If the controller fails, the carriage of a linear axis runs into its end stops at 500 mm/s with the motor still pushing at 2,080 N. Two stops side by side at each end share the blow: 14 J of motion and about 17 J from the motor over 8 mm of squeeze. They sit on a flat aluminium face with one M3 thread each. The carriage's flat end touches them 20 mm from that face, and metal would meet 10 mm later. Each has a clear space 20 mm across, except at the end away from the motor: there the ball nut's steel flange stands 10 mm out of the carriage's end, with a corner 9.3 mm from each stop's axis, and the edge of the steel sensor flag, screwed to the carriage's end, stands 9 mm from the axis of one stop. They work indoors, near grease, and 4,800 are needed a year.

Each stop has to absorb about 15.5 J within 8 mm, which leaves 2 mm before metal meets and calls for a hard elastomer: moulded TPU of about 55 Shore D, which also stands grease. I make it 16 mm across at the striking face and 20 mm long, with 1° of draft toward the seat. Squeezed by 8 mm, it keeps its 3.1 cm³ and swells around the screw to about 19 mm across on average, so both stops at the end away from the motor can press on the nut's flange, and the one beside the sensor flag on the flag's edge too. I therefore ask the flag's designer to cut that edge back by 1 mm, which still leaves 1.4 mm of steel beside the nearer screw hole, and whoever orders the nut to have the two flange corners beside the stops ground back by 0.7 mm. Both then stand 10 mm from the stops' axes, 0.5 mm clear of the average swell. The model below shows only the stop, without the flag or the nut. The stop swells most at mid-length, and a test must show that it stays within 20 mm there.

The fixing screw must never be struck. Its head lies at the bottom of a 7.6 mm pocket on a 6.4 mm floor. With a 3 mm head on a 6 mm shoulder, steel ends 9 mm above the seat, 3 mm below the carriage at 8 mm of squeeze and still 1 mm below it where metal would meet. The shoulder is 0.4 mm shorter than the floor is thick, so the floor is held slightly pinched and cannot rattle or be crushed.

The pocket opens at the striking face, so one core pin forms pocket and screw hole. The energy it really takes has to be tested.

The part in build123d (millimetres):

```python
"""Buffer."""

import math
from build123d import *

UP = (0, 0, 1)
DOWN = (0, 0, -1)
LOW = (Align.CENTER, Align.CENTER, Align.MIN)
BUFFER_D = 16
BUFFER_L = 20
BUFFER_BORE = 7.6
BUFFER_FLOOR = 6.4
SHOULDER_D = 4
DRAFT = 1


def facing(spot, out):
    """A place whose z axis points along out."""
    return Plane(origin=spot, x_dir=(0, 1, 0) if out[0] else (1, 0, 0), z_dir=out).location


def taper(spots, out, d, length, angle, mode=Mode.ADD):
    """Drafted bosses or pins, d across at the spots and narrowing along out."""
    with Locations(*[facing(spot, out) for spot in spots]):
        Cone(d / 2, d / 2 - length * math.tan(math.radians(angle)), length, align=LOW, mode=mode)


with BuildPart() as buffer:
    taper([(0, 0, BUFFER_L)], DOWN, BUFFER_D, BUFFER_L, DRAFT)
    taper([(0, 0, BUFFER_FLOOR)], UP, BUFFER_BORE, BUFFER_L - BUFFER_FLOOR, -DRAFT, Mode.SUBTRACT)
    taper([(0, 0, 0)], UP, SHOULDER_D + 0.2, BUFFER_FLOOR, -DRAFT, Mode.SUBTRACT)

result = buffer.part
```
